Clamps the liquid side of a pump diaphragm and ties it to the rod.
- Datum: the face against the rubber.
- Rubber: 4 mm thick, hole 22.5 mm, to be squeezed to 3.5 mm, with a 2.2 mm wide bead at 37 mm radius standing 1.25 mm high. It rolls round this part's edge on every stroke.
- Beneath it: a steel plate, 94 mm across and 4.8 mm thick with a 10 mm hole, then the rod's end, tapped 3/8-24 and 22 mm deep.
- Pull on the rod: 7.9 kN, coming on afresh at each of about 300 strokes a minute.
- Room at full stroke: the chamber wall is 21 mm from the datum on the axis and 13.7 mm at 47 mm radius.
- Fitted and removed from the liquid side with a spanner; no leak path to the air side through the part.
- Fuels, oils, water; 10,000 a year.

A loose bolt through the plate would need its own seal. I cast the plate in A380 round the head of a steel 3/8-24 stud instead, so the liquid side is unbroken. The stud's hexagon can't turn in the casting. The pull gives 7900 / 56.6 = 140 MPa in its thread and 7900 / 106 = 75 MPa under its head. But the pull comes on afresh at every stroke: in a stud without preload the thread would swing by ±70 MPa, and a rolled thread of this size endures only about ±50 MPa. So the plate must be tightened to 25 N·m. That gives 25 / (0.2 × 0.00953) = 13,100 N, and still 9,200 N if friction takes 30% of it, so the joint stays shut against the pull and the thread feels only a small part of the swing. Under the head the preload makes 13,100 / 106 = 124 MPa, below the 160 MPa or so at which A380 yields.

A 3.5 mm hub passes through the rubber and lands on the steel plate. It fixes the squeeze, however hard the plate is tightened.

The disc is 94 mm across, with a 5 mm radius where the rubber rolls. Of three ring grooves, the one at 37 mm takes the bead and the other two take squeezed rubber. The disc thins from 9.6 mm at the middle to 7.2 mm at the rim.

A drafted hexagon for a 7/8 in spanner covers the stud's head and ends 18.5 mm from the datum, clear of the chamber.

The part in CadQuery (millimetres):

```python
"""Outer plate."""

import math

import cadquery as cq

UNF_3_8 = 9.53
HOUSING_X = 63.5
CHAMBER_X = 67
PLATE_R = 47
PLATE_EDGE = 5
PLATE_HEX = 18.5
HUB_D = 22
PLATE_GROOVES = (19, 28, 37)
GROOVE_W = 2.8
GROOVE_H = 1.5
STUD_SINK = 6


def ridge(r, foot, top, width=GROOVE_W):
    """The corners of a bead or its groove, going outward."""
    return [(r - width / 2, foot), (r - width / 2 + 0.25, top), (r + width / 2 - 0.25, top), (r + width / 2, foot)]


def hexagon(flats):
    """The diameter over corners of a hexagon."""
    return flats / math.cos(math.pi / 6)


def make_stud():
    d, length, flats, head = UNF_3_8, 31.75, 14.3, 6
    crown = (
        cq.Workplane("XZ")
        .polyline([(0, 0), (flats * 0.6, 0), (flats * 0.6, head - flats * 0.06), (flats * 0.49, head), (0, head)])
        .close()
        .revolve(360, (0, 0), (0, 1))
    )
    shank = cq.Workplane("XY").circle(d / 2).extrude(-length)
    return cq.Workplane("XY").polygon(6, hexagon(flats)).extrude(head).intersect(crown).union(shank)


hub = CHAMBER_X - HOUSING_X
grooves = [corner for r in PLATE_GROOVES for corner in ridge(r, 0, GROOVE_H)]
section = (
    cq.Sketch()
    .polygon([
        (0, -hub), (HUB_D / 2 - 0.2, -hub), (HUB_D / 2, 0), *grooves,
        (PLATE_R, 0), (PLATE_R, 7.2), (38, 7.2), (20, 9.6), (0, 9.6), (0, -hub),
    ])
    .vertices(cq.selectors.BoxSelector((HUB_D / 2, GROOVE_H - 0.1, -1), (PLATE_R - 1, GROOVE_H + 0.1, 1)))
    .fillet(0.6)
    .reset()
    .vertices(cq.selectors.NearestToPointSelector((PLATE_R, 0, 0)))
    .fillet(PLATE_EDGE)
    .reset()
    .vertices(cq.selectors.NearestToPointSelector((PLATE_R, 7.2, 0)))
    .fillet(0.8)
    .reset()
)
disc = cq.Workplane("XZ").placeSketch(section).revolve(360, (0, 0), (0, 1))

plate = (
    cq.Workplane("XY")
    .polygon(6, hexagon(22.6))  # 7/8 in spanner
    .extrude(PLATE_HEX, taper=1.2)
    .union(disc)
    .cut(make_stud().translate((0, 0, STUD_SINK)))
)

result = plate
```
